A flat band of nine leads and tubes, 52 mm wide and 6 mm thick, feeds a moving gantry. It rolls in a loop of 82 mm radius beside the gantry's track, and this part is the bed in which its lower run lies down and picks up again, up to 2 m/s. The bed sits on a granite slab, in a strip 61 mm wide between a steel riser and the slab's edge. Two M5 threads in the slab, 520 mm apart on the band's centre line, are there to hold it. From the middle between them, the loop reaches 250 mm toward one end. The band must not wander sideways or chafe. Forty stages a year need one each.

The band needs a floor and two low walls, which is a bent channel: 1.5 mm 5052 sheet, laser-cut with two bends, and left bare. This alloy takes the 1.5 mm inside radius without cracking.

Outside it is 56 mm wide, which fits the 61 mm strip. Inside it has 53 mm, so the 52 mm band has 1 mm of side play and lies down in the same place each time. The walls are 20 mm high, three times the band's thickness, and catch the leads before they reach the floor.

At 550 mm long it runs 275 mm each way from the middle, past the loop's furthest point at 250. That puts the screw at this end, 260 mm out, beyond the band, so no lead rolls over its head. The rims and ends are the only edges the leads can rub on, and they are broken on the router after bending.

The model, in FreeCAD:

```python
"""Y tray."""

import math

import FreeCAD as App
import Part
from FreeCAD import Vector

BOTH = (-1, 1)
CLEARANCE = {2.5: 2.9, 3: 3.4, 4: 4.5, 5: 5.5, 6: 6.6, 8: 9}  # ISO 273 medium
SHEET = 1.5
Y_TRAY_W, Y_TRAY_H, Y_TRAY_Y, TRAY_END = 56, 20, (-400, 150), 15


def channel(width, height, t):
    """Section of a bent U, its floor on y = 0, inside radius t."""
    w = width / 2
    bend = w - 2 * t

    def corner(a, r):
        middle = Vector(a * (bend + r * math.sqrt(0.5)), 2 * t - r * math.sqrt(0.5), 0)
        return Part.Arc(Vector(a * bend, 2 * t - r, 0), middle, Vector(a * (bend + r), 2 * t, 0)).toShape()

    def side(a):
        """Edges from the outside of the floor, over the rim, to its inside."""
        outer, inner = a * w, a * (w - t)
        return [
            corner(a, 2 * t),
            Part.makeLine(Vector(outer, 2 * t, 0), Vector(outer, height, 0)),
            Part.makeLine(Vector(outer, height, 0), Vector(inner, height, 0)),
            Part.makeLine(Vector(inner, height, 0), Vector(inner, 2 * t, 0)),
            corner(a, t),
        ]

    bottom = Part.makeLine(Vector(-bend, 0, 0), Vector(bend, 0, 0))
    floor = Part.makeLine(Vector(bend, t, 0), Vector(-bend, t, 0))
    return Part.Face(Part.Wire([bottom] + side(1) + [floor] + side(-1)[::-1]))


length = Y_TRAY_Y[1] - Y_TRAY_Y[0]
section = channel(Y_TRAY_W, Y_TRAY_H, SHEET)
# Section x along y, section y along z
section.Placement = App.Placement(Vector(-length / 2, 0, 0), App.Rotation(Vector(1, 1, 1), 120))
tray = section.extrude(Vector(length, 0, 0))
for a in BOTH:
    tray = tray.cut(Part.makeCylinder(CLEARANCE[5] / 2, 3 * SHEET, Vector((length / 2 - TRAY_END) * a, 0, -SHEET)))

result = tray
Part.show(result)
```
